Two flat titanium plates, 4.76 mm thick, stand parallel with 118 mm between their inner faces and form the spine of a sea instrument. Your piece ties them together in two places.

Take one plate's inner face as datum. At each place both plates have a 6.6 mm hole, in line, for an M6 button-head screw 20 mm long put in from outside. Cables and a 0.4 kg cable splice are tied round the piece with nylon ties. A rope from the lifting eye is also made fast to one of the two, and could have to carry the frame and lights: 150 N, anywhere along it. Sea water, 6000 m, no upkeep. Ten pieces a year.

Round bar suits this best: ties and rope lie on it without meeting an edge. Titanium grade 2 matches the plates, so there is no corrosion couple between them.

The diameter is 9.525 mm, which leaves 1.8 mm of wall round an M6 thread. With 150 N in the middle it sees 150 × 118 / 4 = 4.4 N m, or 52 MPa, against a yield of 275. Near the ends the section is hollow, but there the moment is smaller and the stress about 32 MPa at most.

The rod is turned to length, 118 mm, with both ends faced square, because those faces set the distance between the plates. Each end is tapped 17 mm deep. The screw reaches 15.2 mm past its plate, so it tightens on the plate and not on the bottom of the thread.

The part in CadQuery (millimetres):

```python
"""Cross rod, lying along x. The origin is at its middle, 59 mm from the plate's inner face that the brief takes as datum."""

import cadquery as cq

PITCH = {6: 1}
SPINE_GAP = 118
CROSS_D = 9.525


def tapped(size, depth):
    """Threads of that depth, drilled three pitches further."""
    core = round(size - PITCH[size] + 0.04, 1)
    drill_depth = round(depth + 3 * PITCH[size], 1)
    return (
        cq.Workplane("XY")
        .polyline([
            (0, 0),
            (0, size / 2),
            (depth, size / 2),
            (depth, core / 2),
            (drill_depth, core / 2),
            (drill_depth + 0.3 * core, 0),
        ])
        .close()
        .revolve(360, (0, 0, 0), (1, 0, 0))
    )


def end_threads():
    """M6 in both ends of a piece that lies along x between the spine plates."""
    hole = tapped(6, 17).translate((-SPINE_GAP / 2, 0, 0))
    return hole.mirror("YZ", union=True)


rod = (
    cq.Workplane("YZ")
    .circle(CROSS_D / 2)
    .extrude(SPINE_GAP / 2, both=True)
    .cut(end_threads())
)

result = rod
```
